Please close the open end of a small air cylinder and bring its air in. The datum is the flat seat at the cylinder's mouth, with the axis through its centre. Inward, the bore is 9.5 mm, opened to 10 mm at the mouth by a cone. The piston, when back, must stop on your inner face 2.7 mm inside the seat. The seat lies in an 11 mm recess, which has a straight ledge 5 mm from the axis on one side, its ends rounded to a radius of 2.2 mm. A flat retaining ring, 0.4 mm thick and 10.1 mm inside, snaps into a groove that begins 1.3 mm outside the seat. There is 5.5 mm of room outward. A hose fitting with an M3 thread screws in on the axis and is tightened with a spanner. Seal with a 7.5 × 1 mm O-ring. Air reaches 6.9 bar, or 49 N. We build 1,000 a year.

A turned piece of 7075-T6 does this with one milled flat, and is anodised.

A plug reaches 2.7 mm into the bore and carries the O-ring groove. Its inner face is the piston's stop. A 10.8 mm flange rests on the seat and is 1.3 mm thick, which brings its outer face level with the start of the ring's groove. The retaining ring then takes the 49 N.

The flange alone would turn as the fitting is tightened. A flat 4.95 mm from the axis lies against the ledge, with 0.05 mm of gap, and stops it. Left sharp, the flat's corners would clear the ledge's rounded ends by only 0.01 mm, which is too little to count on. Both corners are therefore broken by 0.2 mm, which leaves 0.04 mm.

Flange and plug together are only 4 mm thick. A 6 mm boss stands 1.7 mm higher, inside the retaining ring, so that 4 mm of M3 thread ends 1.7 mm short of the inner face. From there a 2.5 mm hole leads the air through to the piston.

The model, in CadQuery:

```python
"""Cylinder cap."""

import cadquery as cq

EDGE = 0.2
M3 = 3
CAP_SEAT_Y = 17
BORE_D = 9.5
PORT_THREAD_L, M3_CORE = 4, 2.5  # M3 air port
CAP_D, CAP_T, CAP_BOSS_D, CAP_BOSS_H = 10.8, 1.3, 6, 1.7
CAP_FLAT = 4.95
STROKE, OVERRUN = 8.7, 2.2
CAM_TO = STROKE + OVERRUN
PISTON_L = 3.4
PISTON_PLAY = 0.08
GROOVE_DEPTH, GROOVE_W, GROOVE_FROM = 0.82, 1.3, 0.6  # the depth counts from the bore
CAP_L = CAP_SEAT_Y - CAM_TO - PISTON_L


def ring_groove(bore, start):
    """The ring to cut from a round piece for an O-ring's groove."""
    floor = bore / 2 - GROOVE_DEPTH
    return (
        cq.Workplane("XZ")
        .polyline([(floor, start), (bore, start), (bore, start + GROOVE_W), (floor, start + GROOVE_W)])
        .close()
        .revolve(360, (0, 0, 0), (0, 1, 0))
    )


top = CAP_T + CAP_BOSS_H
cap = (
    cq.Workplane("XY")
    .circle((BORE_D - PISTON_PLAY) / 2)
    .extrude(-CAP_L)
    .union(cq.Workplane("XY").circle(CAP_D / 2).extrude(CAP_T))
    .union(cq.Workplane("XY").circle(CAP_BOSS_D / 2).extrude(top))
)
cap = cap.faces("<Z or >Z").edges().chamfer(EDGE)
cap = cap.cut(ring_groove(BORE_D, GROOVE_FROM - CAP_L))

cap = cap.faces(">Z").workplane().hole(M3, PORT_THREAD_L)
cap = cap.faces(">Z").edges(cq.selectors.RadiusNthSelector(0)).chamfer(EDGE / 2)
cap = cap.faces(">Z").workplane().hole(M3_CORE)

cap = cap.cut(
    cq.Workplane("XY")
    .box(CAP_D, CAP_D, CAP_D, centered=(True, False, True))
    .translate((0, CAP_FLAT, 0))
)
# The flat's corners clear the rounded ends of the ledge
cap = cap.faces(">Y").edges("|Z").chamfer(EDGE)

result = cap
```
